Design the arm that carries the gear side of a sprung drive wheel and takes its torque. From the axle centre and the wheel's mid-plane (x to the rear, y outward, z up), it swings on a 12 mm shaft at x = -97, in a flanged bush of 14 mm outside diameter with a 1 mm flange. The 16 mm axle passes through it, and the axle's nut presses a 22 mm collar against the outer face. The gear case, 43 mm in radius, lies against its inner face at y = 51.2 and has two M8 threads at x = ±35; peak torque is 75 N·m. A die spring, 20 mm in diameter, stands at x = 20, y = 37.5 with its foot at z = 54.3, and presses down with up to 690 N. The tyre reaches y = 25, and the guard's cheek begins at y = 57.15, with slots in which the collar and the heads of two M8 button screws travel. The axle travels 2 mm up and 6 mm down. Indoor use, 60 a year.

One piece has to join pivot, axle, gear case and spring. I cut it from 4.76 mm S235 by laser and bend its top inward as a shelf, so there is no weld under the spring. Zinc plating protects it near the floor.

The shelf is 36 mm wide. The spring's 690 N acts 16 mm from the middle of the upright wall, so the bending stress is 690 × 16.1 / 136 = 82 MPa, which S235 carries. The shelf's edge stays 1.5 mm outside the tyre, and its underside keeps at least 5 mm from the gear case. An M5 thread in it takes a screw whose head centres the spring.

The two 9 mm holes, 70 mm apart, take the torque as 75 / 0.07 = 1.07 kN per screw. The bush hole is reamed to 14 mm. The outer face lies at y = 55.95, which leaves the bush flange 0.2 mm of play at the cheek.

The part in CadQuery (millimetres):

```python
"""Far swing arm."""

import cadquery as cq

T_WALL = 4.76
T_BAR = 12.7
CLEAR = {3: 3.4, 4: 4.5, 5: 5.5, 6: 6.6, 8: 9.0, 10: 11.0, 12: 13.5, 16: 17.5}

WHEEL_D = 150
WHEEL_W = 50
FORK_TOP_W = 114.3
GUARD_TOP = 196
AXLE_Z = WHEEL_D / 2
GUARD_IN = FORK_TOP_W / 2
TORQUE_SCREWS = [(-35, 0), (35, 0)]
AXLE_D = 16
SWING_X = -97
SWING_BUSH = (14, 20, 6, 1)
SPRING_L = 60
SPRING_X = 20
SPRING_Y = 37.5
SPRING_POCKET = 6
SWING_OUT, SHELF_X, SHELF_TIP, SHELF_BEND = GUARD_IN - SWING_BUSH[3] - 0.2, (SPRING_X - 18, SPRING_X + 18), WHEEL_W / 2 + 1.5, 6.35
SWING_IN, SHELF_Z = SWING_OUT - T_WALL, GUARD_TOP - T_BAR + SPRING_POCKET - SPRING_L - AXLE_Z

SHELF_ROOT = SHELF_Z - SHELF_BEND - T_WALL

# the arm's side, about the axle: (x, z, corner radius)
swing_outline = [
    (SWING_X - 13, -12, 11),
    (-10, -24, 20),
    (48, -24, 12),
    (48, 14, 8),
    (SHELF_X[1], 26, 8),
    (SHELF_X[1], SHELF_ROOT, 0),
    (SHELF_X[0], SHELF_ROOT, 0),
    (SHELF_X[0], 26, 8),
    (SWING_X - 13, 12, 11),
]

# the far arm takes the drive's torque
arm = (
    cq.Workplane("XZ", origin=(0, SWING_OUT, 0))
    .polyline([(x, z) for x, z, r in swing_outline])
    .close()
    .moveTo(0, 0)
    .circle((AXLE_D + 0.4) / 2)
    .moveTo(SWING_X, 0)
    .circle(SWING_BUSH[0] / 2)
    .pushPoints(TORQUE_SCREWS)
    .circle(CLEAR[8] / 2)
    .extrude(T_WALL)
)
for x, z, r in swing_outline:
    if r:
        corner = cq.selectors.NearestToPointSelector((x, SWING_OUT - T_WALL / 2, z))
        arm = arm.edges("|Y").edges(corner).fillet(r)

shelf = (
    cq.Workplane("YZ", origin=(SHELF_X[0], 0, 0))
    .moveTo(SWING_OUT, SHELF_ROOT - 1)
    .lineTo(SWING_OUT, SHELF_ROOT)
    .tangentArcPoint((SWING_OUT - SHELF_BEND - T_WALL, SHELF_Z), relative=False)
    .lineTo(SHELF_TIP, SHELF_Z)
    .lineTo(SHELF_TIP, SHELF_Z - T_WALL)
    .lineTo(SWING_IN - SHELF_BEND, SHELF_Z - T_WALL)
    .tangentArcPoint((SWING_IN, SHELF_ROOT), relative=False)
    .lineTo(SWING_IN, SHELF_ROOT - 1)
    .close()
    .extrude(SHELF_X[1] - SHELF_X[0])
    .faces(">Z")
    .workplane(origin=(SPRING_X, SPRING_Y, SHELF_Z))
    .hole(5)  # M5, the screw's head centres the spring
)

result = arm.union(shelf)
```
